- Joins two flat pieces of a metal building kit at a right angle: a switch panel to a frame, and both fingers of a small gripper to its arm.
- Datum: the line where its two outer mounting faces would meet. On each face the neighbour's hole pattern is centred 18 mm from this line.
- Each pattern is an 8 mm hole with four 3.7 mm holes on a 16 mm circle, two of them in line with the centre and square to the datum line. One neighbour brings a 7.9 mm spigot.
- 6-32 screws with 5.7 mm heads or 7.9 mm nuts, also on the inner side.
- Worst load: a gripper servo stalls with 0.54 N m about the axis of one pattern, while 1.4 N hangs from it.
- Indoors; pupils handle it and rebuild with it.
- 20,000 a year.

The two faces are square to each other and carry equal patterns, so I make two equal legs that can be used either way round.

Each leg is 27 mm wide with a round end about its large hole. That leaves 3.65 mm of metal outside the screw holes. The sheet is 2 mm aluminium 5052-H32 with a 2 mm inside radius. The screw nearest the bend stands 8 mm from the other leg, so a 7.9 mm nut sits flat and clears the radius by at least 1.4 mm.

The stalled servo twists the leg that is bolted to the arm. With the 8 mm hole and the two screw holes beside it taken off the width, 11.6 mm is left, and this gives 3 x 540 / (11.6 x 2²) = 35 MPa, which is low for this alloy, so no rib is needed.

At 20,000 a year a progressive die pierces the ten holes, cuts the outline and bends it. The brackets are then tumbled to free the edges of burrs, and anodised.

The model, in build123d:

```python
"""L bracket. One leg lies on z = 0 with its large hole at the origin; the other rises at +x."""

import math
from build123d import *

BIG_HOLE = 8
SMALL_HOLE = 3.7  # clears a 6-32 UNC screw
RING = 8  # radius of the small holes' circle
SHEET = 2
BEND_R = 2
BRACKET_W = 27
L_REACH = 16  # from the inside of an L bracket's bend to each large hole
X = Vector(1, 0, 0)
Y = Vector(0, 1, 0)


def polar(r, angle):
    return r * math.cos(math.radians(angle)), r * math.sin(math.radians(angle))


def rosette(x, y, count):
    """A large hole with small ones round it, as (x, y, diameter)."""
    ring = [polar(RING, 360 * k / count) for k in range(count)]
    return [(x, y, BIG_HOLE), *((x + u, y + v, SMALL_HOLE) for u, v in ring)]


def circles(holes, plane=Plane.XY):
    with BuildSketch(plane) as sketch:
        for d in {d for _, _, d in holes}:
            with Locations(*[(x, y) for x, y, size in holes if size == d]):
                Circle(d / 2)
    return sketch.sketch


outside = L_REACH + SHEET
upright = Plane((L_REACH, 0, outside), x_dir=Y, z_dir=X)
with BuildPart() as part:
    with BuildSketch(Plane.XZ) as section:
        Polygon((0, 0), (outside, 0), (outside, outside), (L_REACH, outside), (L_REACH, SHEET), (0, SHEET), align=None)
        fillet(section.vertices().sort_by_distance((outside, 0))[0], BEND_R + SHEET)
        fillet(section.vertices().sort_by_distance((L_REACH, SHEET))[0], BEND_R)
    extrude(amount=BRACKET_W / 2, both=True)
    for leg in (Plane.XY, upright):
        with BuildSketch(leg):
            Circle(BRACKET_W / 2)
        extrude(amount=SHEET)
        extrude(circles(rosette(0, 0, 4), leg), amount=SHEET, mode=Mode.SUBTRACT)

result = part.part
```
